The boom of a model excavator and the ram that lifts it are both carried between two upright cheeks; design the cheek, 20,000 a year. Take the cheek's middle at deck level as datum. The boom turns on a 2 mm pin 22.5 mm behind it and 24.5 mm up. The ram's plate has a 2.7 x 3 mm tongue that must turn in the cheek, 25.5 mm ahead and 23 mm up. Two 3 mm cross plates, 37.5 mm ahead and behind, are slotted from below up to 14 mm above the deck and end 19 mm up. The deck is 3 mm thick, with 14.9 x 2.9 mm slots 32.5 mm ahead and behind, and free below. The ram pushes with up to 15 N, shared by both cheeks. Assembly is by hand, without glue.

Ram and boom pin form a couple: 7.5 N x 48 mm = 360 N mm per cheek, which pulls on the deck tabs with about 5.5 N over their 65 mm pitch. So each tab is a hook. The cheek drops into the deck and slides 4 mm forward, and the toes catch underneath.

Laser-cut 3 mm plywood is strong enough and gives hooks, notches and holes in one cut. The body is a low strip, 90 x 19 mm, and only the two pivots rise above it on lugs. The lug at the boom pin has 8.5 mm of wood above the hole's centre, the one at the ram 5 mm.

The pin hole is 2.2 mm. The ram's tongue measures 4.04 mm across its corners, so it turns in a 4.15 mm hole with little play. Notches 5 mm deep and 2.9 mm wide in the top edge grip the cross plates.

The model, in CadQuery:

```python
"""Foot cheek, drawn flat: x forward and y up from its middle at deck level."""

import cadquery as cq

T = 3  # plywood
GRIP = 0.1  # a slot is this much smaller than its tab; T is measured, and the programs posted again, for each batch of sheet
LEAD_IN = 0.4  # chamfer on the tabs' corners
PIN_HOLE = 2.2
TRUNNION_HOLE = 4.15
TOE = 4  # the cheek drops into the deck and slides this far, so that its tabs hook under it
LUG_L, LUG_R = 15, 2.5  # length of the ram's lug, and corner radius of both lugs
SKID_H = 28
DECK_Z = SKID_H + T
FOOT_X, FOOT_L, FOOT_H, FOOT_R = 55, 90, 19, 1.5
FOOT_TAB, FOOT_TAB_PITCH = 15, 65  # in the deck
END_PITCH = 75
HALVING = 5
PIVOT_LUG_L, PIVOT_LUG_OVER, RAM_LUG_OVER = 19, 8.5, 5
BOOM_PIVOT = cq.Vector(32.5, 55.5)  # x, z from the deck's middle at ground level, like the ram's below
BOOM_RAM_PIVOT = cq.Vector(80.5, 54)


def hooked_tab(width):
    """A tab under a wall, on the middle of its slot; its toe reaches under the deck toward +x and pinches it."""
    back, front = TOE - width / 2, width / 2
    top = GRIP / 2 - T
    return (
        cq.Workplane("XY")
        .polyline([
            (back, 0),
            (back, top - TOE),
            (front + TOE, top - TOE),
            (front + TOE, top),
            (front, top),
            (front, 0),
        ])
        .close()
        .extrude(T)
        .edges("|Z and (<Y or >X)")
        .chamfer(LEAD_IN)
    )


FROM_BASE = (True, False, False)

origin = cq.Vector(FOOT_X, DECK_Z)
pivot, ram = BOOM_PIVOT - origin, BOOM_RAM_PIVOT - origin

cheek = (
    cq.Workplane("XY")
    .box(FOOT_L, FOOT_H, T, centered=FROM_BASE)
    .edges("|Z and >Y")
    .fillet(FOOT_R)
)
for hole, length, over in ((pivot, PIVOT_LUG_L, PIVOT_LUG_OVER), (ram, LUG_L, RAM_LUG_OVER)):
    lug = (
        cq.Workplane("XY")
        .box(length, FOOT_H, T, centered=FROM_BASE)
        .edges("|Z and >Y")
        .fillet(LUG_R)
    )
    cheek = cheek.union(lug.translate(hole + cq.Vector(0, over - FOOT_H)))
for x in (-FOOT_TAB_PITCH / 2, FOOT_TAB_PITCH / 2):
    cheek = cheek.union(hooked_tab(FOOT_TAB).translate((x, 0, 0)))

halvings = (
    cq.Workplane("XY")
    .center(0, FOOT_H)
    .rarray(END_PITCH, 1, 2, 1)
    .rect(T - GRIP, 2 * HALVING)
    .extrude(T)
)
pin_hole = cq.Workplane("XY").center(pivot.x, pivot.y).circle(PIN_HOLE / 2).extrude(T)
trunnion_hole = cq.Workplane("XY").center(ram.x, ram.y).circle(TRUNNION_HOLE / 2).extrude(T)

result = cheek.cut(halvings).cut(pin_hole).cut(trunnion_hole)
```
